When a car's wheel drops, the damper rod must stop before it pulls out. A rubbery bumper on the rod meets the end of the cylinder, and this ring holds the bumper in place on the rod.

Measure from the bumper's lower face. The bumper is 29 mm across. The rod is 22 mm, hardened and chromed, and has one shallow round groove: 2.5 mm radius, 20.8 mm across at its bottom, centred 5.5 mm below the datum. The ring goes on from the rod's end and must then stay for life. The bumper pushes it down the rod with 4,000 N. Bore of the cylinder: 32 mm, full of oil that has to flow past the ring. 4,000 a year.

The groove is too shallow and round for a snap ring, so the ring is formed into it. Soft S235 allows that. It is turned from tube with a plain 22.1 mm bore, slides over the rod, and a roller then presses the middle of its neck into the groove.

The neck is 5 mm long and 26 mm across, centred on the groove. Its 1.95 mm wall is thin enough to roll. The step it bears on is the ring between 22 and 20.8 mm, about 40 mm², so 4,000 N gives 100 MPa. The round flank also tries to spread the neck, so the joint needs a pull test.

Above the neck a flange, 3 mm thick and 30 mm across, supports the whole face of the 29 mm bumper. It leaves a 1 mm gap all round in the cylinder, 97 mm² for the oil.

The model, in OpenSCAD:

```openscad
// Stop ring. A roller drives the middle of its neck into the rod's groove.
//
// z = 0 is the flange's underside, 3 mm below the bumper's lower face; z points up the rod, toward the bumper.

$fn = 96;

STOP_D = 30;
STOP_T = 3;
STOP_BORE = 22.1;
NECK_D = 26;
NECK_L = 5;
GROOVE_D = 20.8;  // shallow and round, within the rod's hardened length
GROOVE_R = 2.5;
crimped = true;

wall = (NECK_D - STOP_BORE) / 2;
mid = -NECK_L / 2;
half = sqrt(pow(GROOVE_R, 2) - pow(GROOVE_D / 2 + GROOVE_R - STOP_BORE / 2, 2));  // half the crimp's width

crimp_angle = asin(half / GROOVE_R);
crimp_steps = 24;

// Arc whose innermost point is at radius r, from angle a above mid to a below it
function crimp(r, a) = [
    for (i = [0 : crimp_steps])
        let (t = a * (1 - 2 * i / crimp_steps))
        [r + GROOVE_R * (1 - cos(t)), mid + GROOVE_R * sin(t)]
];

module profile() {
    polygon([
        [STOP_BORE / 2, STOP_T],
        [STOP_D / 2, STOP_T],
        [STOP_D / 2, 0],
        [NECK_D / 2, 0],
        if (crimped) each crimp(GROOVE_D / 2 + wall, crimp_angle),
        [NECK_D / 2, -NECK_L],
        [STOP_BORE / 2, -NECK_L],
        if (crimped) each crimp(GROOVE_D / 2, -crimp_angle)
    ]);
}

rotate_extrude() profile();
```
